- Presses the two copper jaws of a power contact onto a 4 mm pin, for the life of the installation.
- Datum: the contact's centre line.
- Jaws: 6 mm wide, from 3.85 mm on one side of the centre line to 2.15 mm on the other. Their outer faces are 5.2 mm apart when empty and 5.6 mm on the pin. Each has a flat seat 4.6 mm long, between two bends.
- Wanted: about 15 N on each jaw, of which the copper itself gives 2 N.
- Room: an insulating chamber, centred on the contact. It is 7.9 mm wide and 7 mm high at its narrowest, which the contact passes with its jaws empty, and 8.4 mm by 7.5 mm at the jaws' seats.
- The contact carries 40 A and runs warm.
- It is pushed on from the side, before the contact goes into its chamber.
- 160,000 a year.

Warm copper loses its spring, so the force should come from steel. A U-shaped clip of stainless 301 closes round both jaws and loads nothing else. It is stamped from 0.3 mm strip and is 4 mm wide, to sit in the 4.6 mm seat, whose bends keep it in place.

The chamber leaves little height, so the flex has to come from the clip's back and its two 1.6 mm bends. I work out about 32 N/mm for each leg. The legs end 0.2 mm inside the empty jaws, and the pin adds 0.2 mm, so each presses with 0.4 × 32 = 13 N. With the copper's 2 N that makes 15 N, to be tested.

The back sees 13 × 4.2 / 0.06 = 910 N/mm², which asks for hard-rolled strip; the bend radius, five times the thickness, suits that. The legs lean inward and touch near the middle of the jaw. Their lips flare by 17° from the jaw's face, so the clip slides on from the side. On the pin the legs swing out by about 7°, and the clip is then 7.1 mm high over its lips, which the 7.5 mm at the seats clears.

The model, in FreeCAD:

```python
"""Contact spring."""

import FreeCAD as App
import Part
from FreeCAD import Vector
from math import copysign, cos, radians, sin

CONTACT_T = 0.8
JAW_GAP = 3.6
SPRING_T, SPRING_R, SPRING_W, SPRING_LEG, SPRING_LEAN, SPRING_FLARE, SPRING_LIP = 0.3, 1.6, 4, 2, 8, 25, 0.8
SPRING_BITE, SPRING_BACK_Y = 0.2, 3.6


def along(heading):
    """The unit vector of a heading in the YZ plane, counted from +Y towards +Z."""
    return Vector(0, cos(radians(heading)), sin(radians(heading)))


def side_line(start, heading, course, thickness, offset):
    """The edges of a strip's side, offset to the left of its middle line.

    A course lists, in turn: a straight run, a turn to the left, and that turn's inside radius.
    """
    edges = []
    for run, turn, radius in course:
        if run:
            end = start + along(heading) * run
            shift = along(heading + 90) * offset
            edges.append(Part.LineSegment(start + shift, end + shift).toShape())
            start = end
        if turn:
            middle = radius + thickness / 2
            inward = copysign(90, turn)
            centre = start + along(heading + inward) * middle
            points = []
            for angle in (heading, heading + turn / 2, heading + turn):
                start = centre - along(angle + inward) * middle
                points.append(start + along(angle + 90) * offset)
            edges.append(Part.Arc(*points).toShape())
        heading += turn
    return edges


def strip(start, heading, thickness, course):
    """The section of a bent strip."""
    left = side_line(start, heading, course, thickness, thickness / 2)
    right = side_line(start, heading, course, thickness, -thickness / 2)
    first = Part.makeLine(right[0].Vertexes[0].Point, left[0].Vertexes[0].Point)
    last = Part.makeLine(left[-1].Vertexes[-1].Point, right[-1].Vertexes[-1].Point)
    return Part.Face(Part.Wire(left + [last] + right[::-1] + [first]))


def spring_course():
    """From the middle of the spring's back to one lip; the leg ends a little inside the jaw, which is its preload."""
    lean, middle = radians(SPRING_LEAN), SPRING_R + SPRING_T / 2
    fall = SPRING_LEG * sin(lean) + 2 * middle * (1 - cos(lean))
    back = JAW_GAP / 2 + CONTACT_T - SPRING_BITE + fall - SPRING_R
    return [(back, 90 + SPRING_LEAN, SPRING_R), (SPRING_LEG, -SPRING_FLARE, SPRING_R), (SPRING_LIP, 0, 0)]


section = strip(Vector(-SPRING_W / 2, SPRING_BACK_Y, 0), 90, SPRING_T, spring_course())
half = section.extrude(Vector(SPRING_W, 0, 0))
spring = half.fuse(half.mirror(Vector(0, 0, 0), Vector(0, 0, 1))).removeSplitter()

result = spring
Part.show(result)
```
